A spring barrel on a robot arm has an opening in its rear lid, through which the nut on its rod is tightened. Afterwards this part closes it.

- The opening is a 150 mm bore in the lid's flat face.
- Four M6 threads lie round it on a 190 mm circle, 14 mm deep.
- The lid's own screws begin 124 mm from the centre and must stay reachable.
- The rod, 36 mm thick at its end, comes out of the bore at one point of its stroke, to 2 mm beyond the lid's face. It must not touch.
- The springs do not press on this part.
- Nothing should stick out that could snag a sleeve or hold dust.

Sixty a year.

A flat plate would be struck by the rod, which comes 2 mm beyond the lid's face. The cap is therefore hollow: a recess 132 mm wide reaches 10 mm past that face and leaves the rod 8 mm.

It is a round part in small numbers, so I turn it from a sawn slice of S235, then drill and paint it. A 5 mm spigot centres it in the bore, with 0.04 mm of play. I mask it before painting, as a coat of paint is thicker than that play allows. The outside is 212 mm across, well inside the lid's screws.

At 18 mm thick, it has room to sink the M6 heads 7 mm deep. They disappear, and 11 mm of metal stay under them. Over the recess 8 mm are left, stiff enough for a cap that carries no load. The outer edge has a 2 mm chamfer.

The model, in OpenSCAD:

```openscad
// End cap.

$fn = 360;

PLAY = 0.04;
CLEARANCE = 6.6;  // M6
END_CAP_D = 212;
END_CAP_T = 18;
END_CAP_CIRCLE = 190;
eps = 0.01;

// Radius of a shaft or register that goes into a bore of diameter d.
function fit(d, play = PLAY) = (d - play) / 2;

LID_BORE = 150;
END_CAP_SCREWS = 4;
END_CAP_SINK = 7;
END_CAP_SINK_D = 11;

r = END_CAP_D / 2;
register_r = fit(LID_BORE);
register_h = 5;
recess_r = 66;
recess_z = 10;

// A half section (r, z), chamfers included.
END_CAP = [
    [0, END_CAP_T],
    [r - 2, END_CAP_T], [r, END_CAP_T - 2],
    [r, 0.5], [r - 0.5, 0],
    [register_r, 0],
    [register_r, 1 - register_h], [register_r - 1, -register_h],
    [recess_r + 0.5, -register_h], [recess_r, 0.5 - register_h],
    [recess_r, recess_z],
    [0, recess_z]
];

module counterbored_hole() {
    translate([0, 0, -END_CAP_SINK])
        cylinder(d = END_CAP_SINK_D, h = END_CAP_SINK + eps);
    translate([0, 0, -END_CAP_T - eps])
        cylinder(d = CLEARANCE, h = END_CAP_T + 2 * eps);
}

difference() {
    rotate_extrude()
        polygon(END_CAP);

    for (k = [0 : END_CAP_SCREWS - 1])
        rotate([0, 0, 360 * k / END_CAP_SCREWS])
            translate([END_CAP_CIRCLE / 2, 0, END_CAP_T])
                counterbored_hole();
}
```
